The user looks and reaches into a gas chamber through this removable front, which a frame of 824 x 472 mm clamps round a visible field of 742 x 394 mm with twenty M5 studs: at 0, ±131 and ±262 mm across with ±220 mm up, and at ±393 mm across with 0, ±108 and ±216 mm up, all from the centre. Two arm ports are centred at ±157 mm across and 24 mm down; each clears an oval 196 mm wide that reaches 98 mm below and 118 mm above its centre, and has a ring outside, held by M4 screws at (±45, -107), (±116, 0) and (±58, 116) mm, with an air passage at (0, -117) mm. A cap seals against the inside, up to 9 mm beyond the oval. Gas pressure peaks at 1.3 kPa; 100 are needed a year.

It has to be clear, flat and gas-tight, so I rout it from clear cast acrylic, 8 mm thick. All features are through cuts, made in one set-up.

Thickness follows from the bow. A solid 8 mm sheet held at the edge of the visible field bows about 2 mm under 1.3 kPa. Stiffness goes with the cube of thickness, so 5 mm would have only a quarter of it. The two port openings weaken the sheet, and the rings screwed round them give some of that back.

Between the ovals 118 mm of sheet remain, and 114 mm below them. The inside face is left plain round each oval, because the cap's seal runs there. Stud holes are 6 mm for M5, which lets all twenty studs find their threads; ring screws and air passages share one size, 4.5 mm.

The thickness of cast sheet varies and would change the cap's squeeze, so each pane is measured and its rings are cut to match.

The part in FreeCAD (millimetres):

```python
"""Pane."""

import math

import FreeCAD as App
import Part
from FreeCAD import Vector

SIDES = -1, 1
M4_FREE = 4.5
FRAME = (824, 472)
FRAME_R = 12
PANE = 8
KNOB_U, KNOB_V, KNOB_PITCH = 393, 220, 108
KNOBS = ([(i * KNOB_U / 3, s * KNOB_V) for i in range(-2, 3) for s in SIDES]
         + [(s * KNOB_U, i * KNOB_PITCH) for i in range(-2, 3) for s in SIDES])
KNOB_HOLE = 6
PORTS = [(s * 157, -24) for s in SIDES]
OVAL_SIDE, OVAL_TOP = 30, 40  # centres of the flank and crown arcs
BORE_R = 98
RING_SCREWS = [(s * x, y) for s in SIDES for x, y in ((45, -107), (116, 0), (58, 116))]
SUCTION = (0, -117)


def holes(places, d):
    return [Part.makeCylinder(d / 2, PANE + 2, Vector(x, y, -1)) for x, y in places]


def oval(r):
    """The ports' outline: a half circle under three arcs."""
    flank_r = r + OVAL_SIDE
    angle = math.atan2(OVAL_TOP, OVAL_SIDE)

    def flank(a, side):
        return Vector(side * (flank_r * math.cos(a) - OVAL_SIDE), flank_r * math.sin(a), 0)

    left, right = Vector(-r, 0, 0), Vector(r, 0, 0)
    crown = Vector(0, OVAL_TOP + flank_r - math.hypot(OVAL_SIDE, OVAL_TOP), 0)
    arcs = [
        Part.Arc(left, Vector(0, -r, 0), right),
        Part.Arc(right, flank(angle / 2, 1), flank(angle, 1)),
        Part.Arc(flank(angle, 1), crown, flank(angle, -1)),
        Part.Arc(flank(angle, -1), flank(angle / 2, -1), left),
    ]
    return Part.Face(Part.Wire([arc.toShape() for arc in arcs]))


def on_ports(places):
    return [(u + x, v + y) for u, v in PORTS for x, y in places]


pane = Part.makeBox(*FRAME, PANE, Vector(-FRAME[0] / 2, -FRAME[1] / 2, 0))
pane = pane.makeFillet(FRAME_R, [e for e in pane.Edges if e.BoundBox.ZLength > PANE / 2])

port = oval(BORE_R).extrude(Vector(0, 0, PANE + 2))
pane = pane.cut([port.translated(Vector(x, y, -1)) for x, y in PORTS])
pane = pane.cut(holes(KNOBS, KNOB_HOLE))
pane = pane.cut(holes(on_ports(RING_SCREWS + [SUCTION]), M4_FREE))

result = pane
Part.show(result)
```
